Seal wanted between a painted aluminium wrist housing and its plastic lid, against splashes and steam (IP54). The lid is removed for service, and the seal must stay on the housing.

The housing is a barrel of about 35 mm radius along z. Its rim isn't flat. It crosses the barrel at z = 26 on the −x side, turns through a 10 mm radius, runs back along both flanks near x = −5, turns again through 10 mm, and crosses the +x side at z = 93. The rim is 3.5 mm wide and the lid's edge 2.6 mm, flush outside. With the lid screwed down, 0.7 mm remains between them, and 0.74 mm along the flanks, which lean by 3°. Screws are few, so the seal must close with little force. 1,500 a year.

Few screws and a thin plastic lid mean a soft seal. Solid rubber would bow the lid between its screws, so I use closed-cell foam with an adhesive back, which stays on the housing. It is 1 mm thick as cut, so the 0.7 mm gap squeezes it by 30%, and the 0.74 mm along the flanks by 26%.

The frame follows the rim round both bends. It starts 0.4 mm inside the outer skin, so that it doesn't show or get rubbed by a cloth, and ends level with the lid's inner face. That leaves a strip 2.2 mm wide, all of it under the lid's edge.

A closed ring is awkward to lay round two bends, as any error ends up as a wrinkle. So it is cut through once, in the middle of the rear crossing at z = 93, and its ends butt there. A steel rule die cuts the outline from sheet.

The part in CadQuery (millimetres):

```python
"""Wrist 2 gasket."""

import math
import cadquery as cq

BASE_R = 45
WRIST_R = 35
COVER_WALL = 2.6
STOCK = 1.5  # on the machined faces of castings
PRINT = 25  # by which the cutting shapes overshoot the housing
SEAM_LEAN = 3  # degrees, where a cover's seam runs along the pull of its mould
GASKET = 1
TEE_LENGTH, TEE_TAIL_R = 106, 33.9
TEE_BELLY, TEE_WAIST, TEE_CAP = 26, -5, 93  # the cover's seam: where the belly begins, its height, and where the cap begins


def tee_skin(wall=0):
    """The outside of the housing's barrel, or a surface so far within it: z from the barrel's front end to the rear."""
    return (
        cq.Workplane("XZ")
        .polyline([(0, -STOCK), (WRIST_R - wall, -STOCK), (TEE_TAIL_R - wall, TEE_LENGTH - wall), (0, TEE_LENGTH - wall)])
        .close()
        .revolve(360, (0, 0), (0, 1))
    )


def across(corners, radius):
    """A prism through a whole link, from an outline in XZ; its corners with a third entry are rounded."""
    prism = cq.Workplane("XZ").polyline([c[:2] for c in corners]).close().extrude(BASE_R + PRINT, both=True)
    for x, z, grow in (c for c in corners if len(c) > 2):
        prism = prism.edges(cq.selectors.NearestToPointSelector((x, 0, z))).fillet(radius + grow)
    return prism


def tee_opening(lift, reach=PRINT):
    far, end, lean = WRIST_R + reach, TEE_LENGTH + reach, (TEE_CAP - TEE_BELLY) / 2 * math.tan(math.radians(SEAM_LEAN))
    return across([(-far, TEE_BELLY + lift), (TEE_WAIST - lean - lift, TEE_BELLY + lift, -lift),
                   (TEE_WAIST + lean - lift, TEE_CAP + lift, lift), (far, TEE_CAP + lift), (far, end), (-far, end)], 10)


def bent_gasket(outer, inner, opening):
    """A self-adhesive frame of closed-cell foam, which follows a cover's rim round its bends. Drawn bent, as it lies on the housing, but not yet squeezed; the die needs it unrolled flat."""
    return opening(0).cut(opening(GASKET)).intersect(outer).cut(inner)


gasket = bent_gasket(tee_skin(0.4), tee_skin(COVER_WALL), tee_opening)
# cut open to be laid round two bends; its ends butt
gasket = gasket.cut(cq.Workplane("XY").box(WRIST_R, 0.1, 4 * GASKET).translate((WRIST_R, 0, TEE_CAP)))

result = gasket
```
